On a drone payload dropper, a flat aluminium link swings on the face of an aluminium servo arm. Your part is the pivot it turns on, and it must also keep the link from coming off.

Datum is the arm's face. The link is 1.5 mm thick with a 3 mm reamed eye, and needs 0.1 to 0.3 mm of end play. An M2 × 5 button screw with a 3.6 mm head passes through the pivot into a tapped hole in the arm. At least 2.2 mm of its length must be left for that thread. The screw will be done up tight, and the link must still turn freely.

The link loads the pivot with 114 N at each drop, and with up to 220 N if the servo stalls. It turns less than 90° each time, greased, in dry outdoor air. We need 1,500 a year.

The screw must clamp something solid while the link stays free, so this is a flanged sleeve that bears on the arm's face. Its journal is 1.7 mm long for the 1.5 mm link, which leaves 0.2 mm of end play however tight the screw is.

The journal is 2.95 mm across, 0.05 mm under the eye, with a 2.1 mm bore for the M2 screw. The taper at its end takes 0.3 mm and the end play 0.2 mm, so as little as 1.2 mm of the link bears on the full diameter. At stall the bearing pressure is then 220 / (2.95 × 1.2) = 62 MPa. The wall is only 0.42 mm, so I use 303 stainless, which also gives the aluminium link a harder partner.

The screw's own head would overlap the eye by just 0.3 mm all round. A 4.8 mm flange makes that 0.9 mm. At 0.9 mm thick it brings the total length to 2.6 mm and leaves 2.4 mm of screw for the arm. The bush is turned in one go from bar, journal first, with a small taper to lead it into the eye, and parted off behind the flange.

The part in CadQuery (millimetres):

```python
"""Horn bush. Z runs along the bore toward the arm: z = 0 is the flange's inner face, and the arm's face is at z = 1.7."""

import cadquery as cq

LEAD_IN = 0.3
PIVOT_HOLE = 2.1
BUSH_D = 2.95
BUSH_EDGE = 0.1
BUSH_L = 1.7
BUSH_FLANGE = (4.8, 0.9)


def turned(points):
    """A half section of (radius, z) points, to be revolved about Z."""
    return cq.Workplane("XZ").polyline(points).close()


bore, journal, flange = PIVOT_HOLE / 2, BUSH_D / 2, BUSH_FLANGE[0] / 2
bush = turned([
    (bore, -BUSH_FLANGE[1]),
    (flange, -BUSH_FLANGE[1]),
    (flange, 0),
    (journal, 0),
    (journal, BUSH_L - LEAD_IN),
    (journal - BUSH_EDGE, BUSH_L),
    (bore, BUSH_L),
]).revolve(360, (0, 0, 0), (0, 1, 0))

result = bush
```
